Design the mount for the rear-facing camera of a small pet robot. It hangs inside the upper shell and also fills the gap between lens and shell. Datum: centre of the lens's front; the camera looks 15° above level.

- Shell window: 17.4 mm round, along the camera's axis.
- Shell bosses: two, 27.5 mm either side and 23.5 mm further into the robot, measured level. Their ends face down at the datum's height and take 2.6 mm screws.
- Lens: 13 mm across for the first 4 mm. Its holder is 14 mm across, from 8 to 15.8 mm back, and then 15 mm square as far as the camera board.
- Camera board: front face 19 mm back, with two holes for 2 mm screws, 20 mm apart. It is fitted from behind.
- The camera weighs 7 g.
- Quantity: 50,000 a year.

Two directions meet in this part: the camera looks 15° up, while the shell's screws are driven straight up. A 1.8 mm plate stands square to the camera, and two level ears, 2 mm thick, run back from it under the shell's bosses. The tilt is moulded in, so nobody has to set it.

A tapered bezel grows from the plate, 16.9 mm across at its front, which leaves 0.25 mm all round in the window. Its bore guides the 14 mm holder, and then closes to 13.4 mm round the lens, hiding the inside. At the holder's front edge, 8 mm back, the bore measures 14.18 mm, which leaves 0.09 mm all round; a bore 0.2 mm narrower would measure 13.98 mm there, 0.02 mm too little. The plate's hole carries on the same taper, so that the core draws out to the rear. The bezel ends 0.3 mm ahead of the lens, so that it takes a knock first.

Behind the plate, two bosses 3.5 mm high hold the camera board at its distance. The part is moulded in ABS along the camera's axis; only the holes in the slanting ears need a slide.

The model, in build123d:

```python
"""Rear carrier. Origin: centre of the lens's front; z points where the camera looks, 15 degrees above level, and y up, square to it."""

import math
from build123d import *

WALL = 2.0
DRAFT = 1.0
RIB_DRAFT = 0.75
PILOT_D = 2.1
CLEAR_D = 2.9
SMALL_BOSS_D = 4.4
SMALL_PILOT_D = 1.6
LENS_RISE = 15
LENS_D = 13
PLATE_W = -15.5
PLATE_T = 1.8
CAMERA_BOARD_W, CAMERA_SCREWS, HOLDER_D = -19, 20, 14  # M12 lens holder
CARRIER_EAR_U, CARRIER_EAR_BACK = 27.5, 23.5
REAR_BEZEL_D = 17
SIDES = (-1, 1)


def cos(degrees):
    return math.cos(math.radians(degrees))


def tan(degrees):
    return math.tan(math.radians(degrees))


LEVEL = Rot(LENS_RISE - 90, 0, 0)  # the floor's directions, as a camera carrier sees them


def post(x, y, foot, tip, d, draft=RIB_DRAFT, mode=Mode.ADD):
    """A boss, or the hole that a core pin leaves: d across at its tip, wider toward its foot."""
    radii = (d / 2 + abs(tip - foot) * tan(draft), d / 2)[::1 if tip > foot else -1]
    with Locations((x, y, (foot + tip) / 2)):
        Cone(*radii, abs(tip - foot), mode=mode) if draft else Cylinder(d / 2, abs(tip - foot), mode=mode)


def outline(plane, points):
    """A closed sketch; a point with a third number is rounded to that radius."""
    with BuildSketch(plane) as sketch:
        Polygon(*(p[:2] for p in points), align=None)
        for x, y, r in (p for p in points if len(p) > 2):
            fillet(sketch.vertices().sort_by_distance((x, y))[0], r)
    return sketch.sketch


def turned(points, mode=Mode.ADD):
    """A profile of (radius, z), revolved about z."""
    revolve(outline(Plane.XZ, points), Axis.Z, mode=mode)


def oval(plane, a, b):
    with BuildSketch(plane) as sketch:
        Circle(a) if a == b else Ellipse(a, b)
    return sketch.sketch


def slab(plane, points, thickness, mode=Mode.ADD):
    """An outline, extruded along its plane's normal."""
    extrude(outline(plane, points), thickness, dir=plane.z_dir, mode=mode)


def pilot(x, y, mouth, floor, d=PILOT_D, mode=Mode.SUBTRACT):
    """The cored hole of a thread-forming screw, d across in the middle of its grip, with its lead-in."""
    way = 1 if floor > mouth else -1
    post(x, y, mouth, floor, d - 2 * (abs(floor - mouth) - 1.5 * d) * tan(RIB_DRAFT), mode=mode)
    post(x, y, mouth, mouth + 0.3 * way, d, 45, mode)


def both(points):
    return [(side * x, *rest) for x, *rest in points for side in SIDES]


CAMERA_SCREW_PLACES = both([(CAMERA_SCREWS / 2, 0)])


def carrier_ear_holes():
    with BuildPart() as holes:
        for side in SIDES:
            middle = (LEVEL * Pos(side * CARRIER_EAR_U, CARRIER_EAR_BACK, -WALL / 2)).position
            extrude(oval(Plane(middle + (0, WALL, 0), z_dir=(0, -1, 0)), CLEAR_D / 2 + 0.15, CLEAR_D / 2 + 0.15), 60)
    return holes.part


def carrier_plate(top):
    """A plate with the camera's pilot and bosses, and two level ears"""
    wing, root = CARRIER_EAR_U + 4, CARRIER_EAR_U - 6
    rise = lambda w: -w * tan(LENS_RISE)
    slab(Plane.XY.offset(PLATE_W), [(-wing, -6, 2), (-root + 1, -11, 3), (root - 1, -11, 3), (wing, -6, 2), (wing, rise(PLATE_W) - 1),
                                    (root - 1, rise(PLATE_W) - 1), (root - 1, top - 7, 3), (11, top), (-11, top), (-root + 1, top - 7, 3),
                                    (-root + 1, rise(PLATE_W) - 1), (-wing, rise(PLATE_W) - 1)], PLATE_T)
    front, back = PLATE_W + PLATE_T, -(CARRIER_EAR_BACK + 4) * cos(LENS_RISE)
    for side in SIDES:
        ends = []
        for w, taper in ((front, 0), (back, 0.3)):
            corners = ((root + taper, 0), (wing - taper, 0), (wing - taper, WALL), (root + taper, WALL))
            ends.append(outline(Plane.XY.offset(w), [(side * u, rise(w) - drop / cos(LENS_RISE)) for u, drop in corners]))
        loft(ends, ruled=True)
    add(carrier_ear_holes(), mode=Mode.SUBTRACT)
    post(0, 0, PLATE_W, front, HOLDER_D + 0.4, DRAFT, Mode.SUBTRACT)
    post(0, 0, PLATE_W, PLATE_W + 0.4, HOLDER_D + 0.4, 45, Mode.SUBTRACT)
    for u, v in CAMERA_SCREW_PLACES:
        post(u, v, PLATE_W, CAMERA_BOARD_W, SMALL_BOSS_D)
        pilot(u, v, CAMERA_BOARD_W, front, SMALL_PILOT_D)


with BuildPart() as carrier:
    carrier_plate(12)
    front, r = PLATE_W + PLATE_T, REAR_BEZEL_D / 2
    turned([(r + 0.3, front), (r - 0.05, 0.3, 0.5), (LENS_D / 2 + 0.2, 0.3), (LENS_D / 2 + 0.3, -4), (HOLDER_D / 2 + 0.05, -6),
            (HOLDER_D / 2 + 0.2, front)])  # 14.18 across at the holder's front edge

result = carrier.part
```
